- Last gear of a small toy drive, on a 2 mm steel axle, knurled where the gear sits. It must turn the axle without slip.
- Datum: its seat, a collar 2.8 mm across on the axle, at z = 0. It goes on from the +z side.
- Driven by an acetal pinion: 9 teeth, module 0.3, 20 degrees, shifted outward by 0.45 module, 5.85 mm away, reaching from below the seat to z = 1.65.
- Turns 3.33 times slower than that pinion, at 500 rpm, both ways.
- Torque 10 mN m, at most 16 when blocked.
- A fixed cover lies at z = 1.9, a fixed floor at z = -0.5.
- Greased, indoors. 400,000 a year.

The ratio gives 30 teeth. With the pinion shifted out by 0.45 module, the gear is shifted in by the same amount, so the 5.85 mm centre distance holds.

Nylon is chosen to run against the acetal pinion, as unlike plastics wear each other less. At 16 mN m a tooth carries 16 / 4.5 = 3.6 N. Taken near the tip, that load stands 0.63 mm above the root, where the tooth is 0.41 mm thick: 6 × 3.6 × 0.63 / (1.65 × 0.41²) = 49 MPa. Nylon moist from room air yields near 45 MPa, so as drawn, with sharp roots, a stall can bend the teeth. Before it is made, the roots must get fillets of 0.15 mm, which the pinion's tips clear. The weakest section then lies 0.51 mm below the load and is 0.43 mm thick: 6 × 3.6 × 0.51 / (1.65 × 0.43²) = 36 MPa, which nylon bears for a short stall.

The gear is 1.7 mm thick: it covers the pinion's end and stays 0.2 mm off the cover. The bore is 1.92 mm, a firm press on the knurl, with a lead-in at the collar side. The mould's gate lies in a ring groove 0.3 mm deep in the underside, so its stub cannot rub on the floor.

CAD program (CadQuery, mm):

```python
"""Output gear. It is pressed down onto its axle's collar."""

import math
import cadquery as cq

FIRM_PRESS = 0.08
AXLE_D = 2
MODULE, SHIFT, BACKLASH = 0.3, 0.45, 0.08
OUTPUT_TEETH = 30
FACE = 1.5
GATE_R, GATE_WELL = 2.5, (1.8, 0.3)  # a gear's gate lies on the floor of a ring groove, so wide and deep


def polar(radius, angle):
    return (radius * math.cos(math.radians(angle)), radius * math.sin(math.radians(angle)))


def teeth(count):
    """An involute spur gear's outline, 20 degrees; pinions are shifted out and wheels in."""
    shift, addendum = (SHIFT, 0.8) if count < 17 else (-SHIFT, 1)
    pitch, pressure = MODULE * count / 2, math.radians(20)
    base, root, tip = pitch * math.cos(pressure), pitch + MODULE * (shift - 1.25), pitch + MODULE * (shift + addendum)
    involute = lambda angle: math.tan(angle) - angle
    at_pitch = (MODULE * (math.pi / 2 + 2 * shift * math.tan(pressure)) - BACKLASH / 2) / (2 * pitch)
    half = lambda r: math.degrees(at_pitch + involute(pressure) - involute(math.acos(min(base / r, 1))))
    low = max(base, root + 0.05)
    on = lambda r, side, k: polar(r, 360 * k / count + side * half(r))
    outline = cq.Workplane("XY").moveTo(*on(root, -1, 0))
    for k in range(count):
        outline = (
            outline.lineTo(*on(low, -1, k))
            .threePointArc(on((low + tip) / 2, -1, k), on(tip, -1, k))
            .threePointArc(on(tip, 0, k), on(tip, 1, k))
            .threePointArc(on((low + tip) / 2, 1, k), on(low, 1, k))
            .lineTo(*on(root, 1, k))
            .threePointArc(on(root, 0, k + 0.5), on(root, -1, k + 1))
        )
    return outline.close()


def gate_well():
    """The ring groove in a gear's underside, which keeps the gate's vestige off the case."""
    wide, deep = GATE_WELL
    inner, outer = GATE_R - wide / 2, GATE_R + wide / 2
    return (
        cq.Workplane("XZ")
        .polyline([(inner, 0), (outer, 0), (outer - deep / 2, deep), (inner + deep / 2, deep)])
        .close()
        .revolve(360, (0, 0), (0, 1))
    )


gear = (
    teeth(OUTPUT_TEETH)
    .extrude(FACE + 0.2)
    .faces(">Z")
    .workplane(origin=(0, 0, 0))
    .hole(AXLE_D - FIRM_PRESS)
    .faces("<Z")
    .edges(cq.selectors.NearestToPointSelector((0, 0, 0)))
    .chamfer(0.15)
    .cut(gate_well())
)

result = gear
```
